The holder grips a plasma torch with a 35 mm barrel and lets go of the machine when the torch is knocked. Measured from the torch's axis, and upward from the holder's mid-height, the holder's back may lie 31 mm behind the axis; a flat steel plate stands 1.5 mm further back. Three 8 mm balls in the holder rest in that plate's vees, at (±36, −32) and (0, 32) across and up, with their centres 0.5 mm inside the holder's back. Four disc magnets, 20 × 5 mm, draw it to the plate, 38 N each across a 0.1 mm gap. An 8 mm proximity switch, flush in the plate at (0, −11), tells when the holder has been knocked off, and needs solid metal in front of it. A separate cap closes the clamp from the front with two M5 screws, 23.5 mm either side of the axis, and a tether's M4 screw goes in at (−27, 30). Torch, lead and holder together weigh 4 kg, which must never tip it off. Make 400 a year, for use among sparks.

The 4 kg hang 32.5 mm in front of the plate and tip with 4 × 9.81 × 0.0325 = 1.3 N m about the two lower balls. I place the magnets at (±17, −18) and (±17, 10), which is 14 and 42 mm above those balls. They hold 2 × 38 × (14 + 42) = 4.26 N m, about three times the load.

Aluminium 6061-T6 keeps the moving head light. The part is milled in one piece: a back plate 90 × 80 × 10 mm and a clamp block 58 × 30 mm with half the 35 mm bore. The block stops 1 mm short of the torch's axis, so the screws close on the barrel before holder and cap meet.

Magnet pockets are 3.7 mm deep, which leaves room for glue and for the magnets to stand 1.4 mm proud. Ball seats are 4.5 mm deep. Both are 0.1 mm wider than what they hold. The back stays whole in front of the switch: the nearest pocket begins 8.3 mm from the switch's middle.

The part in CadQuery (millimetres):

```python
"""Torch holder. About the torch's axis."""

import cadquery as cq

PITCH = {3: 0.5, 4: 0.7, 5: 0.8, 6: 1, 8: 1.25, 10: 1.5, 12: 1.75, 16: 2}
CORE = {3: 2.5, 4: 3.3, 5: 4.2, 6: 5, 8: 6.8, 10: 8.5, 12: 10.2, 16: 14}
SWITCH_GAP = 1.5
HOLDER_W, HOLDER_T, HOLDER_H, HOLDER_GAP = 90, 10, 80, SWITCH_GAP
CLAMP_W = 58
CLAMP_H = 30
CLAMP_GAP = 2
CLAMP_SCREW_X = 23.5
MAGNET_D, MAGNET_T, MAGNET_GAP, GLUE = 20, 5, 0.1, 0.1  # they are glued in while the holder sits on its balls, over a foil that leaves the gap
MAGNET_SUNK = MAGNET_T + MAGNET_GAP - HOLDER_GAP
MAGNETS = [(x, z) for x in (-17, 17) for z in (-18, 10)]  # 38 N each across the gap: they hold 4.26 N m, and 4 kg tip with 1.3
BALL_D, BALL_SUNK, BALLS = 8, 0.5, [(-36, -32), (36, -32), (0, 32)]
TETHER_X = -27
TETHER_Z = (30, 90)
TORCH_D = 35
TORCH_OUT = 31
BOTH = (-1, 1)


def tap_blind(body, points, d, depth):
    """A thread of that depth, in a hole that goes three pitches further."""
    return (
        body.pushPoints(points).hole(d, depth)
        .pushPoints(points).hole(CORE[d], depth + 3 * PITCH[d])
    )


front = TORCH_OUT - HOLDER_T
rear_plane = cq.Workplane("XZ", origin=(0, TORCH_OUT, 0))
clamp_plane = cq.Workplane("XZ", origin=(0, CLAMP_GAP / 2, 0))

clamp = (
    cq.Workplane("XZ", origin=(0, front, 0))
    .rect(CLAMP_W, CLAMP_H)
    .extrude(front - CLAMP_GAP / 2)
    .edges("|Y")
    .fillet(2)
)
torch = cq.Workplane("XY").circle(TORCH_D / 2).extrude(CLAMP_H / 2, both=True)  # 35 mm machine torch barrel

holder = (
    cq.Workplane("XZ", origin=(0, TORCH_OUT, 0))
    .rect(HOLDER_W, HOLDER_H)
    .extrude(HOLDER_T)
    .union(clamp)
    .cut(torch)
    .copyWorkplane(rear_plane)
    .pushPoints(MAGNETS)
    .circle((MAGNET_D + GLUE) / 2)
    .cutBlind(MAGNET_SUNK + GLUE)
    .pushPoints(BALLS)
    .circle((BALL_D + GLUE) / 2)
    .cutBlind(BALL_D / 2 + BALL_SUNK)
    .pushPoints([(TETHER_X, TETHER_Z[0])])
    .circle(4 / 2)
    .cutBlind(HOLDER_T)
    .copyWorkplane(clamp_plane)
)

result = tap_blind(holder, [(x * CLAMP_SCREW_X, 0) for x in BOTH], 5, 12)
```
